A self-aligning bearing has 38 of these rollers, and 5,000 bearings a year make 190,000. Positions are from the roller's own centre.

- It rolls between two raceways, each with a concave profile of 45 mm radius, that stand 10.44 mm apart at its middle. The bearing needs 0.04 mm of that as clearance.
- At 1.5° of tilt, the most in normal service, the outer raceway supports it only to 3.9 mm from the middle, toward the bearing's open side. At 2°, allowed under light load, that is 3.5 mm.
- It turns in a brass pocket of 10.6 mm bore. The pocket's floor is 4.5 mm away on one side and has a 0.3 mm corner radius. A steel flange is 4.6 mm away on the other.
- Worst static load is 14 kN across the roller, which also meets the inner raceway at 34.6 mm radius. It spins at about 3,700 rpm in grease.
- Fitters put it in by hand and will not check which end is which.

At this number, the roller is cold-headed from 100Cr6 wire, tumbled, hardened to 61 HRC, ground all over and superfinished.

It is a symmetrical barrel, 10.4 mm at the middle, which leaves the 0.04 mm of clearance. The profile radius is 44 mm against the raceways' 45. That opens about 3 µm at the barrel's ends and keeps load off the edges.

Length is 8.8 mm, with 0.3 mm of play between floor and flange. Corners of R0.8 fill in the heading die and clear the pocket's 0.3 mm radius. They end the barrel 3.67 mm from the middle, within the 3.9 mm that is supported at 1.5° of tilt. At 2° the last 0.2 mm overhangs, under light load only.

Over 7.33 mm of contact, 14 kN is 1,910 N/mm. On the inner raceway that gives √(1,910 × 113,000 × (1/5.2 + 1/34.6)/π) = about 3,900 MPa, under ISO 76's 4,000.

Both ends are flat and alike, so it fits either way up.

The model, in FreeCAD:

```python
"""Roller."""

import math

import FreeCAD as App
import Part
from FreeCAD import Vector

ROLLER_D, ROLLER_L, ROLLER_CORNER_R = 10.4, 8.8, 0.8
BARREL_R = 44  # 2% under the raceways' radius, which keeps load off the roller's edges

# The corner arcs touch the flat ends and the barrel arc
barrel_x = ROLLER_D / 2 - BARREL_R
corner_z = ROLLER_L / 2 - ROLLER_CORNER_R
corner_x = barrel_x + math.sqrt((BARREL_R - ROLLER_CORNER_R) ** 2 - corner_z**2)
ratio = BARREL_R / (BARREL_R - ROLLER_CORNER_R)
touch_x = barrel_x + ratio * (corner_x - barrel_x)
touch_z = ratio * corner_z

# Midpoint of the upper corner arc
mid_angle = (math.pi / 2 + math.atan2(corner_z, corner_x - barrel_x)) / 2
mid_x = corner_x + ROLLER_CORNER_R * math.cos(mid_angle)
mid_z = corner_z + ROLLER_CORNER_R * math.sin(mid_angle)

top_axis = Vector(0, 0, ROLLER_L / 2)
top_end = Vector(corner_x, 0, ROLLER_L / 2)
top_touch = Vector(touch_x, 0, touch_z)
bottom_touch = Vector(touch_x, 0, -touch_z)
bottom_end = Vector(corner_x, 0, -ROLLER_L / 2)
bottom_axis = Vector(0, 0, -ROLLER_L / 2)

profile = Part.Wire(
    [
        Part.LineSegment(top_axis, top_end).toShape(),
        Part.Arc(top_end, Vector(mid_x, 0, mid_z), top_touch).toShape(),
        Part.Arc(top_touch, Vector(ROLLER_D / 2, 0, 0), bottom_touch).toShape(),
        Part.Arc(bottom_touch, Vector(mid_x, 0, -mid_z), bottom_end).toShape(),
        Part.LineSegment(bottom_end, bottom_axis).toShape(),
        Part.LineSegment(bottom_axis, top_axis).toShape(),
    ]
)

result = Part.Face(profile).revolve(Vector(0, 0, 0), Vector(0, 0, 1), 360)
Part.show(result)
```
